- Pushes a cage's sprung tongue off the latch post under a plug-in module.
- Datum (mm): y rearward from the cage stop; z up from the module's underside.
- Post: 2.65 wide, front face y 2.55, 0.65 high, on a web of the same width that fills the middle of the track from y 0 rearward, between underside and roof. The tongue lies against the underside and takes about 6 N to lift off.
- Limits by standard: 5.1 wide at the tongue; reach y 0.85 latched, 2.95 released.
- Drive: a lever's crossbar bears on the front at y -8.55, z -1.4 to -1.0, and pushes 2.25 rearward.
- Track: roof z 1.05; 5.0 wide at the rear, 6.2 ahead of y -0.95, 7.0 at the front; shelves at z -0.35 either side, 5.0 apart, flat from y -5.5 to -1.7, then curving up with radius 0.8 to a wall at y -0.9.
- Return spring: Ø2.0, axis z -0.05, from y -7.9 to a fixed lug at y -0.9, 1.6 wide, its lower end at z -0.8; 4.9 N released.
- Nose bottom: z -1.9.
- 200,000 a year.

The stroke and the released limit fix the tip: 2.95 - 2.25 = 0.70 latched, inside the 0.85 allowed. The released position has no margin.

The post stands in the way, so the rear is a fork with a slot 2.85 wide, 0.1 clear on each side. Each prong ends in a 45° ramp that runs from the underside to 1.0 below it, deeper than the post's 0.65.

Fork, ramps and spring trough in a part 9.25 long suit zinc die casting, nickel-plated for sliding. The die parts at the flat top, and the sides of head and fork have 1° of draft.

That top runs under the roof with 0.1 of play. Wings 6.0 wide ride on the shelves, so the slider cannot drop out. The trough is 2.2 wide and open above: it takes the spring, and lets the lug pass in at full stroke. Tips and wings are chamfered 0.3 so that they do not catch in the track.

The part in FreeCAD (millimetres):

```python
"""Release slider. Its flat top runs under one unbroken roof, from the head to the tips."""

import math

import FreeCAD as App
import Part
from FreeCAD import Vector

POST_W = 2.65
DRAFT = 2
PLAY = 0.1
CHIN = -0.35
SHEET = 0.4
PIVOT_Y = -8.0
PIVOT_Z = 0.3
LEG_LOW = -0.6
CAM_Y = -8.55
CAM_Z = LEG_LOW - 2 * SHEET
STROKE = (PIVOT_Y - CAM_Y) + (PIVOT_Z - CAM_Z)
SLIDER_W, SLIDER_LOW, SLIDER_TOP, SLIDER_TIP, HEAD_W, HEAD_L = 4.8, -1.75, 0.95, 0.3, 6.8, 0.65
WING_W = 6.0
WING_END = -4.1
TROUGH_END = -2.5
RAMP_RELEASED_Y, RAMP_LOW = 2.95, -1.0
RAMP_Y = RAMP_RELEASED_Y - STROKE
SPRING_D = 2.0
SPRING_Y = CAM_Y + HEAD_L


def rectangle(u0, u1, v0, v1, z):
    return Part.makePolygon([Vector(u0, v0, z), Vector(u1, v0, z), Vector(u1, v1, z), Vector(u0, v1, z), Vector(u0, v0, z)])


def span(u0, u1, v0, v1, lean):
    """A block between these limits at the slider's top, each side drawn in by lean at its bottom."""
    top = rectangle(u0, u1, v0, v1, SLIDER_TOP)
    bottom = rectangle(u0 + lean, u1 - lean, v0 + lean, v1 - lean, SLIDER_LOW)
    return Part.makeLoft([top, bottom], True, True)


def side_prism(points, width):
    """A (y, z) outline extruded to this width, centred on x = 0."""
    corners = [Vector(-width / 2, y, z) for y, z in points]
    return Part.Face(Part.makePolygon(corners + corners[:1])).extrude(Vector(width, 0, 0))


wing = CHIN + PLAY
slope = math.tan(math.radians(DRAFT / 2))
lean = (SLIDER_TOP - SLIDER_LOW) * slope

head = span(-HEAD_W / 2, HEAD_W / 2, CAM_Y - PLAY, SPRING_Y, lean)  # head, which the crossbar pushes
body = span(-SLIDER_W / 2, SLIDER_W / 2, CAM_Y, RAMP_Y + PLAY, lean)
fork = span(-POST_W / 2 - PLAY, POST_W / 2 + PLAY, TROUGH_END, RAMP_Y + PLAY, -lean)  # fork round the post

# wings, which ride on the shelves
wings = side_prism(
    [(CAM_Y, wing), (WING_END - SLIDER_TIP, wing), (WING_END, wing + SLIDER_TIP), (WING_END, SLIDER_TOP), (CAM_Y, SLIDER_TOP)],
    WING_W,
)

# cam face and ramps
profile = side_prism(
    [(CAM_Y, SLIDER_LOW), (TROUGH_END - PLAY, SLIDER_LOW), (TROUGH_END - PLAY, RAMP_LOW), (RAMP_Y + RAMP_LOW, RAMP_LOW), (RAMP_Y, 0),
     (RAMP_Y, SLIDER_TOP - SLIDER_TIP), (RAMP_Y - SLIDER_TIP, SLIDER_TOP), (CAM_Y, SLIDER_TOP)],
    2 * HEAD_W,
)

# the spring's trough
trough_w, trough_h = SPRING_D + 2 * PLAY, SPRING_D + PLAY / 2
trough_floor = trough_w / 2 - trough_h * slope
trough = Part.Face(Part.makePolygon([
    Vector(-trough_w / 2, 0, SLIDER_TOP),
    Vector(-trough_floor, 0, SLIDER_TOP - trough_h),
    Vector(trough_floor, 0, SLIDER_TOP - trough_h),
    Vector(trough_w / 2, 0, SLIDER_TOP),
    Vector(-trough_w / 2, 0, SLIDER_TOP),
])).extrude(Vector(0, SPRING_Y, 0))

result = body.fuse(head).cut(fork).fuse(wings).common(profile).cut(trough).removeSplitter()
Part.show(result)
```
